Design the lowest plate of a 62 g quadcopter: it carries the battery underneath and holds the propeller guard down. Origin at its centre, underside z = 0, +y forward, mm.

- Motor sleeves, 11 across, pass at (±30, ±30); nuts with 15 mm flanges press from below.
- Eight 2.6 mm pegs enter from above at (±15, ±30) and (±30, ±15), held by friction.
- The pack is 25 wide and 8 thick, top face at z = -1.4, from y = 16 to -22. Its last 4.5 mm spans only x = -7.5 to 12.5. Its socket and plug, 3.6 wide about x = -5, run on behind it to y = -41, between z = -2.6 and -8.2. A foam pad, 10 wide and 26 long, glued under the plate and squeezed from 2 to 1.4, lies between plate and pack. Pupils change the pack from below.
- A silicone loop, 1.5 thick, presses the pack up with 12 N. Its strands rise at (±13.25, ±5.5).
- Guard legs, 8.4 wide, stand mid-side, outer faces 27.9 from centre. Each has a pocket 4.6 wide and 1.3 deep, from z = -0.1 to 1.6. They hold until pressed inward.
- 300 a year, up to 53 °C.

The pack needs walls on all sides but must drop out by hand, so I build an open bay. Four cheeks and a front stop reach 6 mm down, two rear stops 7 mm, all 0.5 mm off the pack. The rear stops are staggered: one stands behind the pouch's shoulder on the left, the other behind the narrower tail. Slanted struts to the rear bar carry them.

The loop lies in four 2 mm eyes at its strands. Each eye has a slit 1.1 wide, so the 1.5 mm strand is stretched thin to enter and stays in afterwards.

For the guard, each bar has a tooth 4 wide and 1.2 deep. It is square below, to hold, and bevelled above, to let the leg snap past. It overlaps the leg by 1.1 mm.

It is a PETG print, 1.4 thick, with its top face on the bed so that cheeks and stops rise from it. Peg holes are hexagons 0.07 tight.

PLA would not last here. The loop never lets go, and beside the pockets it bends the pad with about 9 MPa (6 N at 6.75 mm, on a section 14 x 1.4 mm). PLA softens from about 55 °C, so at 53 °C the pad would slowly bend and the loop lose its grip. PETG keeps its shape to nearly 70 °C.

CAD program (build123d, mm):

```python
"""Bottom plate, printed in PETG: in the heat, the band's lasting pull would bend PLA."""

import math
from build123d import *

PITCH = 60
HALF = PITCH / 2
CCW, CW = 1, -1
ROTORS = [
    ("front right", 1, 1, CCW, 135, 37),
    ("rear right", 1, -1, CW, 52, 42),
    ("rear left", -1, -1, CCW, 135, 37),
    ("front left", -1, 1, CW, 44, 41),
]
BOTTOM_T = 1.4
BAR_W = 4
RIM_IN = PITCH - BAR_W
PAD_W, PAD_L = 31, 28
DIAGONAL_W = 3
WINDOW_R, BOTTOM_WINDOW_R, PAD_ROOT_R = 2.2, 0.6, 3
BOSS_D = 14
SLEEVE_HOLE = 11.3
LOBE_D, PIN_PITCH = 5, 30
BOTTOM_LOBE_D = 4.4
LEAD_IN = 0.3  # chamfer at every mouth
POCKET_IN, POCKET_W, BOTTOM_POCKET_W, POCKET_L, POCKET_R = 5, 7.6, 5, 14, 1.5  # lighten the pad
LUG_W, LUG_L, LUG_PLAY = 1.8, 1.8, 0.15  # on every plate, each side of a leg: the guard can neither turn nor shift
CATCH_W = 4
CATCH_L = 1.2
PIN_FOOT_D = 2.6
PIN_GRIP = 0.07  # each hole is a hexagon that much tighter than its peg: it holds the plate until the nuts are on
LEG_W = 8.4
CELL_W = 25
CELL_L = 38
CELL_FRONT = 16
TERRACE_L = 4.5
TERRACE_W = 20
BAY_PLAY, BAY_MOUTH = 0.5, 0.6  # all round the largest cell; it swells downward, against the band
CHEEK_Y, CHEEK_W, CHEEK_T, CHEEK_TIP, CHEEK_H = 10.4, 4.8, 2.4, 1.4, 6
STOP_T, STOP_W, STOP_H, STOP_ARM, STOP_RIB = 1.4, 22, 6, 4, 0.8
STRUT_W, STRUT_PAD_X, STRUT_BAR_X = 2.4, 10.8, 5.7  # from the pad to the rear bar, under the rings; each carries a rear stop
HEEL_ROOT, HEEL_TIP, HEEL_H = 4.4, 1.6, 7  # the rear stops
BAND_D = 1.5
BAND_Y = 5.5
BAND_EYE = 2
BAND_SLIT = 1.1
BAND_X = (CELL_W + BAND_D) / 2
CELL_BACK = CELL_FRONT - CELL_L
PIN_PLACES = [p for a in (-PIN_PITCH / 2, PIN_PITCH / 2) for b in (-HALF, HALF) for p in ((a, b), (b, a))]
SLEEVE_PLACES = [(sx * HALF, sy * HALF) for _, sx, sy, *_ in ROTORS]
DOWN = (Align.CENTER, Align.CENTER, Align.MAX)


def inward(sx, sy):
    """Angle of the diagonal that runs from this corner to the centre pad."""
    return math.degrees(math.atan2(-sy * (HALF - PAD_L / 2), -sx * (HALF - PAD_W / 2)))


CORNERS = [Location((sx * HALF, sy * HALF), inward(sx, sy)) for _, sx, sy, *_ in ROTORS]


def plate_outline(window_r=WINDOW_R, lobe_d=LOBE_D, pocket_w=POCKET_W):
    """What the three plates share: rim, diagonals, centre pad, bosses, lobes, lugs and pockets."""
    with BuildSketch() as outline:
        Rectangle(PITCH + BAR_W, PITCH + BAR_W)
        Rectangle(RIM_IN, RIM_IN, mode=Mode.SUBTRACT)
        Rectangle(PAD_W, PAD_L)
        with Locations(*CORNERS):
            Rectangle(HALF, DIAGONAL_W, align=(Align.MIN, Align.CENTER))
        window_corners = [v for wire in outline.face().inner_wires() for v in wire.vertices()]
        fillet([v for v in window_corners if abs(v.X) > PAD_W / 2 + 1], window_r)
        fillet([v for v in outline.vertices() if abs(v.X) < PAD_W / 2 + 1 and abs(v.Y) < PAD_L / 2 + 1], PAD_ROOT_R)
        with Locations(*CORNERS):
            Circle(BOSS_D / 2)
        with Locations(*PIN_PLACES):
            Circle(lobe_d / 2)
        with PolarLocations(RIM_IN / 2, 4), GridLocations(0, LEG_W + 2 * LUG_PLAY + LUG_W, 1, 2):
            RectangleRounded(2 * LUG_L, LUG_W, LEAD_IN)
        with GridLocations(2 * POCKET_IN + pocket_w, 0, 2, 1):
            RectangleRounded(pocket_w, POCKET_L, POCKET_R, mode=Mode.SUBTRACT)
    return outline.sketch


def mouths(places, z, below=False):
    """Places for holes that are entered at the height z, from above or from below."""
    return [Location((x, y, z), (180 if below else 0, 0, 0)) for x, y in places]


def pin_hole(d, length):
    """The room for a peg that is pushed in downward at z = 0, with its lead-in."""
    with BuildPart() as hole:
        with BuildSketch():
            RegularPolygon((d - PIN_GRIP) / 2, 6, major_radius=False)
        extrude(amount=-length)
        Cone(d / 2 - LEAD_IN, d / 2 + LEAD_IN, 2 * LEAD_IN, align=DOWN)
    return hole.part


def strut(sx, heel):
    """A strut from the bottom plate's pad to its rear bar, on the side sx, with a stop for the cell whose face stands at y = heel."""
    pad, bar = -PAD_L / 2, -RIM_IN / 2
    with BuildPart() as beam:
        with BuildSketch(Plane.YZ):
            Polygon((pad, BOTTOM_T), (bar, BOTTOM_T), (bar, 0), (heel - HEEL_ROOT, 0), (heel - HEEL_TIP, -HEEL_H), (heel - BAY_MOUTH, -HEEL_H),
                    (heel, 2 * BAY_MOUTH - HEEL_H), (heel, -STOP_RIB), (pad, -STOP_RIB), align=None)
        extrude(amount=PAD_W, both=True)
        with BuildSketch():
            left = [(sx * STRUT_PAD_X - STRUT_W / 2, pad), (sx * STRUT_BAR_X - STRUT_W / 2, bar)]
            Polygon(*left, *[(x + STRUT_W, y) for x, y in reversed(left)], align=None)
        extrude(amount=HEEL_H, both=True, mode=Mode.INTERSECT)
    return beam.part


outline, hole = plate_outline(BOTTOM_WINDOW_R, BOTTOM_LOBE_D, BOTTOM_POCKET_W), pin_hole(PIN_FOOT_D, BOTTOM_T)
side, front = CELL_W / 2 + BAY_PLAY, CELL_FRONT + BAY_PLAY
struts = [strut(-1, CELL_BACK + TERRACE_L - BAY_PLAY), strut(1, CELL_BACK - BAY_PLAY)]  # stops behind the pouch's left shoulder, and behind the protection board
with BuildPart() as plate:
    extrude(outline, BOTTOM_T)
    with Locations(*mouths(SLEEVE_PLACES, BOTTOM_T)):
        CounterSinkHole(SLEEVE_HOLE / 2, SLEEVE_HOLE / 2 + LEAD_IN, counter_sink_angle=90)
    with Locations(*mouths(PIN_PLACES, BOTTOM_T)):
        add(hole, mode=Mode.SUBTRACT)
    with BuildSketch(*[Plane.XZ.rotated((0, 0, 90 * k)) for k in range(4)]):  # the guard's catches: square below, with a lead-in above
        Polygon((RIM_IN / 2, 0), (RIM_IN / 2, BOTTOM_T), (RIM_IN / 2 - CATCH_L + LEAD_IN, BOTTOM_T), (RIM_IN / 2 - CATCH_L, BOTTOM_T - 2 * LEAD_IN), (RIM_IN / 2 - CATCH_L, 0), align=None)
    extrude(amount=CATCH_W / 2, both=True)
    with BuildSketch(Plane.XZ.offset(CHEEK_Y), Plane.XZ.offset(-CHEEK_Y)):  # two cheeks on each side of the cell
        Polygon((side, 0), (side, 2 * BAY_MOUTH - CHEEK_H), (side + BAY_MOUTH, -CHEEK_H), (side + CHEEK_TIP, -CHEEK_H), (side + CHEEK_T, 0), align=None)
        mirror(about=Plane.YZ)
    extrude(amount=CHEEK_W / 2, both=True)
    with Locations((0, CHEEK_Y, -STOP_RIB)), GridLocations(STOP_W - STOP_ARM, 0, 2, 1):  # two arms reach from the pad to the front stop
        Box(STOP_ARM, front - CHEEK_Y, STOP_RIB + BOTTOM_T, align=(Align.CENTER, Align.MIN, Align.MIN))
    with BuildSketch(Plane.YZ):
        Polygon((front, BOTTOM_T), (front, 2 * BAY_MOUTH - STOP_H), (front + BAY_MOUTH, -STOP_H), (front + STOP_T, -STOP_H), (front + STOP_T, BOTTOM_T), align=None)
    extrude(amount=STOP_W / 2, both=True)
    add(struts)
    with Locations(((CELL_W - TERRACE_W) / 2, CELL_BACK + TERRACE_L / 2, -STOP_RIB)):  # room for the protection board
        Box(TERRACE_W + 2 * BAY_PLAY, TERRACE_L + 2 * BAY_PLAY, HEEL_H, align=DOWN, mode=Mode.SUBTRACT)
    with BuildSketch():  # four eyes for the band, which is stretched in through their slits
        with GridLocations(2 * BAND_X, 2 * BAND_Y, 2, 2):
            Circle(BAND_EYE / 2)
        with GridLocations(PAD_W, 2 * BAND_Y, 2, 2):
            Rectangle(PAD_W - 2 * BAND_X, BAND_SLIT)
    extrude(amount=BOTTOM_T, mode=Mode.SUBTRACT)

result = plate.part
```
